On a breaker's racking beam, each of two folding handles stands on a pair of posts and draws a latch slide sideways. Design the post. Distances are forward from the slide's front face, on the post's axis.

The slide is 5 mm thick, with a 6.6 mm hole for each post. The post passes through a level slot, 13 mm high, in the beam's face, from 0.3 to 3.3 mm. It travels 27 mm along this slot, whose end stops one post of the pair.

The handle's leg ends in a tongue 4.7 mm thick. It turns on a 3 mm spring pin at 25 mm, parallel to the travel. With the handle standing out, the tongue's heel must rest on the post 8.5 mm behind the pin. The leg is full rod from 9 mm beyond the pin and swings upward through 113 degrees, so it must clear the post. A hand pulls the pair with up to 80 N. Visible and often touched, indoors. 4,000 a year.

The post is a short turned part with a fork, so I make it from free-cutting 11SMnPb30 bar, mill the fork and chrome it for handling.

A 12 mm diameter leaves 0.5 mm above and below in the beam's slot. The fork is 5 mm wide, giving the tongue 0.3 mm of play. Its floor lies 16.5 mm from the slide, exactly where the heel must rest, so the handle stands out level without a separate stop.

The post is 31 mm long and ends 6 mm beyond the pin. The fork's front corners are then about 7.4 mm from the pin's axis, inside the 9 mm at which the full rod begins, and the leg swings past them. A 1 mm chamfer takes the sharp edge off the end.

An M6 screw through the slide holds the post. Its thread is 9 mm deep in a 12 mm hole, which leaves 4.5 mm of solid steel under the fork.

CAD program (OpenSCAD, mm):

```openscad
// Handle post.

$fn = 96;

EDGE = 1;
POST_D = 12;
POST_L = 31;
POST_PIN = 25;
FORK_W = 5;
HEEL_L = 8.5;
HINGE_D = 3;
POST_THREAD = [9, 12];
TAP_DRILL = 5;  // for M6

eps = 0.01;

// A length of one diameter along z.
module barrel(d, start, end) {
    translate([0, 0, start])
        cylinder(d = d, h = end - start);
}

// A blind thread that runs up from a mouth at z = 0.
module blind_thread(d, drill, depths) {
    barrel(d, -eps, depths[0]);
    barrel(drill, -eps, depths[1]);
}

module chamfered_post() {
    rotate_extrude()
        polygon([
            [0, 0],
            [POST_D / 2, 0],
            [POST_D / 2, POST_L - EDGE],
            [POST_D / 2 - EDGE, POST_L],
            [0, POST_L]
        ]);
}

module post() {
    difference() {
        chamfered_post();

        translate([-FORK_W / 2, -POST_D, POST_PIN - HEEL_L])
            cube([FORK_W, 2 * POST_D, POST_L]);

        translate([0, 0, POST_PIN])
            rotate([0, 90, 0])
                cylinder(d = HINGE_D, h = 2 * POST_D, center = true);

        blind_thread(6, TAP_DRILL, POST_THREAD);
    }
}

post();
```
